We're after the lower housing of the suction fan in a window cleaning robot, 50,000 a year. Heights count from the roof of the suction chamber, on the fan's axis. The roof has a 39 mm hole, with a foam ring of 42 to 56 mm round it that should be squeezed from 3 to 2 mm. Four bosses end 17 mm up, at a radius of 49 mm on the diagonals. The fan's lid has its underside at 19 mm, with a round spigot of 83.6 mm that dips in 1.5 mm. Between them turns a wheel, 78.4 mm across, at 20,000 rpm. Its inlet is a tube of 32 mm bore that faces down and starts 4.8 mm up. The fan makes 2,800 Pa, and air that slips back past the inlet is lost, so keep that path tight without touching. The air is damp.

ABS, injection moulded, is stiff enough for 2,800 Pa with 2 mm walls and doesn't mind damp air. The bowl is 88 mm across outside and 84 mm inside at its top, so the lid's spigot centres in it and the wheel keeps over 2 mm round its rim.

The floor's underside lies 2 mm above the roof, which gives the foam its squeeze. A 2 mm flange rests on the bosses, with four ears and 3.2 mm holes, and lid and bowl share the same screws.

The inlet decides the leak. A lip of 31 mm outside diameter rises from the floor into the wheel's 32 mm tube and overlaps it by 1.7 mm. Air that flows back has to pass a 0.5 mm gap and turn. The inlet's bore is 28 mm, with a 45 degree lead-in below, so the air enters without a sharp edge.

The model, in build123d:

```python
"""Fan bowl. z = 0 is the window's glass; the top of the suction chamber's roof, from which the brief counts heights, lies at z = 19."""

from math import copysign, cos, radians, sin, tan
from build123d import *

WALL = 2
DRAFT, LEAN = 1, 0.7  # degrees: on walls, and on ribs, bosses and bores
CLEAR = 3.2
BOWL_D, BOWL_Z, LID_Z, INLET_D = 88, 21, 38, 28
FAN_SCREWS = [(49 * cos(radians(a)), 49 * sin(radians(a))) for a in (45, 135, 225, 315)]
EYE_D = 32
SHROUD_Z = (23.8, 27, 29.7)
EYE_GAP = 0.5  # round the inlet's lip
SUB = Mode.SUBTRACT


def at_z(z):
    return Plane.XY.offset(z)


def rounds(places, d, z0, z1, angle=0, mode=Mode.ADD):
    """Bosses or holes along z, d across at z0; with an angle they narrow toward z1."""
    height, way = abs(z1 - z0), (0, 0, copysign(1, z1 - z0))
    far = d / 2 - height * tan(radians(angle))
    planes = [Plane((x, y, z0), x_dir=(0.8, 0.6, 0), z_dir=way) for x, y in places]
    add([Solid.make_cone(d / 2, far, height, p) if angle else Solid.make_cylinder(d / 2, height, p) for p in planes], mode=mode)


def fan_flange():
    Circle(BOWL_D / 2)
    for angle in (45, 135):
        SlotCenterToCenter(2 * Vector(FAN_SCREWS[0]).length, 8, rotation=angle)


with BuildPart() as bowl:
    rounds([(0, 0)], BOWL_D, LID_Z - WALL, BOWL_Z, DRAFT)
    fillet(bowl.edges().group_by(Axis.Z)[0], 5)
    with BuildSketch(at_z(LID_Z)):
        fan_flange()
    extrude(amount=-WALL)
    with BuildPart(mode=SUB) as room:
        rounds([(0, 0)], BOWL_D - 2 * WALL, LID_Z, BOWL_Z + WALL, DRAFT)
        fillet(room.edges().group_by(Axis.Z)[0], 5 - WALL)
    rounds([(0, 0)], EYE_D - 2 * EYE_GAP, BOWL_Z + WALL, SHROUD_Z[0] + 1.7)  # the inlet's lip reaches into the impeller's eye
    rounds([(0, 0)], INLET_D, BOWL_Z, LID_Z, LEAN, SUB)
    rounds([(0, 0)], INLET_D + 2, BOWL_Z, BOWL_Z + 1.2, 45, SUB)
    rounds(FAN_SCREWS, CLEAR, LID_Z - WALL, LID_Z, mode=SUB)

result = bowl.part
```
